This part carries the front of a battery cradle that rolls ±90° inside an underwater glider's dry hull, and turns the sensor that reads the angle. It bolts to the cradle's end plate by four M4 threads at ±16.5 mm across and ±10 mm up from the axis, where a 22 mm bearing stands 2 mm proud and the screw in it ends level with the bearing; a self-aligning bearing of 12 mm bore lies 39 to 49 mm from the plate, and the sensor's 6 mm flatted shaft reaches back to 49.5 mm, and the sensor sits on a spring plate that holds it against turning but gives along the axis. The load is about 85 N, the hull shortens by less than 0.5 mm at depth, and 20 are needed a year.

The shaft must carry 85 N but never push on its bearing as the hull shortens. The 12 mm journal is therefore 0.02 mm under size and slides in the bearing, and its shoulder stops 1 mm short of the inner ring.

A 49 mm flange, 6 mm thick, takes the four screws. Its back has a 22 mm pocket, 2 mm deep, over the proud bearing, with a deeper relief so that the screw's end turns freely.

From flange to journal the neck is 16 mm thick. Bending there is 85 × 38 = 3.2 N m, only about 8 MPa, so strength is ample. So is stiffness: the neck bends by 85 × 38³ / (3 × 193 000 × 3217) = 0.0025 mm.

The journal runs on past the bearing to 60 mm. Its end is bored 6 mm for the sensor's shaft, with an M3 set screw on the flat. Stainless 303 turns cleanly and needs no plating on the journal.

The part in CadQuery (millimetres):

```python
"""Stub shaft. Its journal floats in the self-aligning bearing, and its end turns the potentiometer."""

from math import radians, tan
import cadquery as cq

RING_X = (-205, 95, 690)
LAND = 10
SPIGOT_L = 36
RING_HALF = LAND / 2 + SPIGOT_L
PACK_X = 402
COVER_FLANGE = 6
COVER_T = 10
FRONT_COVER_X = RING_X[2] - RING_HALF - COVER_FLANGE
CAGE_L = 404
CAGE_X = (PACK_X - CAGE_L / 2, PACK_X + CAGE_L / 2)
CLEARANCE = {2.5: 2.9, 3: 3.4, 4: 4.5, 5: 5.5}  # ISO 273
POINT = tan(radians(31))  # height of a drill's point over its radius


def corners(x, y):
    return [(x, y), (-x, y), (-x, -y), (x, -y)]


HUB_BOLTS = corners(16.5, 10)
STUB_L, STUB_FLANGE = FRONT_COVER_X + COVER_T + 11 - CAGE_X[1], 6

shoulder = FRONT_COVER_X - CAGE_X[1] - 1
stub = (
    cq.Workplane("XZ")
    .polyline([
        (0, 3.5), (9.25, 3.5), (9.25, 2), (11, 2),
        (11, 0.3), (11 + 0.3, 0),
        (24.5 - 0.4, 0), (24.5, 0.4),
        (24.5, STUB_FLANGE - 0.4), (24.5 - 0.4, STUB_FLANGE),
        (11, STUB_FLANGE), (8, STUB_FLANGE + 3),
        (8, shoulder - 0.4), (8 - 0.4, shoulder),
        (5.99, shoulder),
        (5.99, STUB_L - 0.8), (5.99 - 0.8, STUB_L),
        (0, STUB_L),
    ])
    .close()
    .revolve(360, (0, 0), (0, 1))
)

# clearance holes for the hub bolts
stub = stub.faces("<Z").workplane(origin=(0, 0, 0)).pushPoints(HUB_BOLTS).hole(CLEARANCE[4])

# reamed bore with a drill point
bore = (
    cq.Workplane("XZ", origin=(0, 0, STUB_L))
    .polyline([(0, 1), (3, 1), (3, -12.5), (0, -12.5 - 3 * POINT)])
    .close()
    .revolve(360, (0, 0), (0, 1))
)

# M3 tapped hole, from the +Y side into the bore
tap = cq.Workplane("XZ", origin=(0, 0, STUB_L - 4.5)).circle(3 / 2).extrude(-7)

result = stub.cut(bore).cut(tap)
```
